The rear of a planer's table overhangs its housing by about 34 mm. This piece sits under the overhang and links it to the two rear legs of the stand.

- Datums: table underside, the housing's rear face, middle plane.
- Two M4 screws come down through the table 15 mm behind the housing, 42 mm either side.
- The legs' flat faces are 113 mm apart. An M6 wing screw enters 11 mm from each, 22 mm behind the housing and 10 mm down. Worst load 220 N on one screw.
- More than 21 mm down, stay within 49 mm of the middle plane, clear of the legs.
- A 3 x 28 mm pin, 6 mm behind the housing with its axis 1.5 mm above the underside, must be held up from below. A foot 16 mm wide turns on it with a 5 mm end radius. Folded rearward, the foot must stop with its lower face 3.5 mm down.
- The outside is visible.
- 30,000 a year.

Two side threads, two upright threads, a pin support and a stop in one visible piece suggest a die casting: A380 aluminium, painted, with only the threaded holes drilled and tapped.

It is a shell with 2.5 mm walls, 24.5 mm deep. The sides stay flat for the first 17.5 mm, where the legs bear, then step in quickly to clear them. Without draft these flats would drag in the die, so they lean in by 1° a side, which takes 0.3 mm off each flank at 17.5 mm down. An upright leg then touches near its top and stands 0.2 mm off the flank at the wing screw. Tightening the screw springs the leg's sheet inward a little, but the sums below leave the gap open.

Inside each flank a solid block takes the M6 thread, 12.3 mm long. The gap leaves 10.8 of the screw's 11 mm engaged, and at 220 N the mean bearing pressure is 220 / (6 x 10.8) = 3.4 MPa. The load acts in the leg, 2.3 mm thick, so with the gap about 1.3 mm outside the thread, and the pressure peaks at the mouth: 220 x (4 x 10.8 + 6 x 1.3) / (6 x 10.8 x 10.8) = 16 MPa, still far below the alloy's yield of about 160 MPa; how the thread wears in frequent use is to be tested. Pockets from below core these blocks and keep the metal even.

Bosses 7.4 mm across take the M4 screws. Two ribs, 11.5 mm either side of the middle, rise to the table and trap the pin in place. A third rib in the middle stops the folded foot, and a notch in the front clears the foot's round end.

The part in CadQuery (millimetres):

```python
"""Tail bracket.

z = 0 is the table's underside and y = 0 the middle plane; x runs rearward, with the housing's rear face at x = 120.
SOLE, REAR_SEAT, FOOT and LEGS give heights above the bench, where the underside is at 181.
"""

from math import hypot, radians, tan
import cadquery as cq

WALL = 2.5
SOLE = 190
SHOE_T = 9
TAIL_X = 148
REAR_SEAT = SOLE - SHOE_T
SHOE_SCREW_Y = 42
TAIL_SCREW_X = 135
HALF = 56.5
BODY_END = 120
FOOT = (126, 182.5)
FOOT_T = 10
FOOT_W = 16
TAIL_H = 24.5
LEGS = {"rear": dict(x=142, screw=171)}


def prism(at, length, width, start, end, draft, radius=0):
    """A rectangle drawn from one height to another, narrowing by the draft."""
    sketch = cq.Sketch().rect(length, width)
    if radius:
        sketch = sketch.vertices().fillet(radius).reset()
    return cq.Workplane("XY", origin=(*at, start)).placeSketch(sketch).extrude(end - start, taper=draft)


def pin(at, d, start, end, draft):
    """A round boss or hole, d across at its start and narrowing toward its end."""
    length = abs(end - start)
    return cq.Solid.makeCone(
        d / 2,
        d / 2 - length * tan(radians(draft)),
        length,
        cq.Vector(*at, start),
        cq.Vector(0, 0, 1 if end > start else -1),
    )


def tail_outline(depth, front, half, back=0):
    """Plan of the bracket at a depth, with its crowned end."""
    end, radius = TAIL_X - back, 4 * half
    slant = hypot(1, 6)
    tip = end + half / 6
    crown = tip - radius * (slant / 6 - 1)
    arc_x, arc_y = tip - radius / 6 / slant, radius / slant
    return (
        cq.Workplane("XY", origin=(0, 0, -depth))
        .moveTo(front, -half)
        .lineTo(end, -half)
        .lineTo(arc_x, -arc_y)
        .threePointArc((crown, 0), (arc_x, arc_y))
        .lineTo(end, half)
        .lineTo(front, half)
        .close()
        .val()
    )


def tail_body(inset=0):
    """Loft rows: depth, how far the end steps in, how far the sides do."""
    # the sides have 1 degree of draft as far down as the legs bear
    rows = [(0, 0, 0), (10, 0.4, 0.175), (10.6, 1, 0.185), (17.5, 2, 0.305), (19.5, 4, 8), (TAIL_H, 13, 18)]
    if inset:
        rows = [(-1, 0.5, 0), (15, 2, 0.8), (17.2, 3.5, 6.5), (TAIL_H - inset, 11, 16)]
    wires = [
        tail_outline(depth, BODY_END + 0.3 + inset + depth / 30, HALF - side - inset, back + inset)
        for depth, back, side in rows
    ]
    return cq.Workplane(obj=cq.Solid.makeLoft(wires, True))


TAIL_SCREW_DROP = REAR_SEAT - LEGS["rear"]["screw"]


def tail_bracket_forms():
    x, foot_stop = LEGS["rear"]["x"], FOOT[1] - FOOT_T / 2 - REAR_SEAT
    outside = tail_body()
    for s in (-1, 1):
        # cores the wing screw's boss
        outside = outside.cut(prism((x, s * (HALF - 7)), 6, 7, -TAIL_H, -TAIL_SCREW_DROP - 5.5, 3, 1.5))

    room = tail_body(WALL)
    for s in (-1, 1):
        room = room.cut(pin((TAIL_SCREW_X, s * SHOE_SCREW_Y), 7.4, 0, -TAIL_H, -2))
        room = room.cut(prism((x + 2, s * (HALF - 6)), 16, 14, -TAIL_H, 5.5 - TAIL_SCREW_DROP, 2, 1))
        room = room.cut(prism((FOOT[0] - 2, s * 11.5), 11, 4.4, -TAIL_H, 0, 2))  # bears the foot's pin
    for s in (-1, 1):
        room = room.union(cq.Workplane(obj=pin((TAIL_SCREW_X, s * SHOE_SCREW_Y), 3, 1, -9, 2)))
    room = room.cut(prism((TAIL_X - 4, 0), 20, 4, -TAIL_H, foot_stop, 2))  # stops the folded foot
    room = room.union(
        prism(((BODY_END - 2 + FOOT[0]) / 2, 0), FOOT[0] - BODY_END + 2, FOOT_W + 1.6, 1, foot_stop - 0.5, 2)
    )
    return outside, room


outside, room = tail_bracket_forms()
tail = outside.cut(room)
for d, depth in [(4, 9), (3.3, 11)]:
    tail = tail.cut(
        cq.Workplane("XY")
        .pushPoints([(TAIL_SCREW_X, -SHOE_SCREW_Y), (TAIL_SCREW_X, SHOE_SCREW_Y)])
        .circle(d / 2)
        .extrude(-depth)
    )
for s in (-1, 1):
    tail = tail.cut(
        cq.Solid.makeCylinder(
            3, 15, cq.Vector(LEGS["rear"]["x"], s * HALF, -TAIL_SCREW_DROP), cq.Vector(0, -s, 0)
        )
    )

result = tail
```
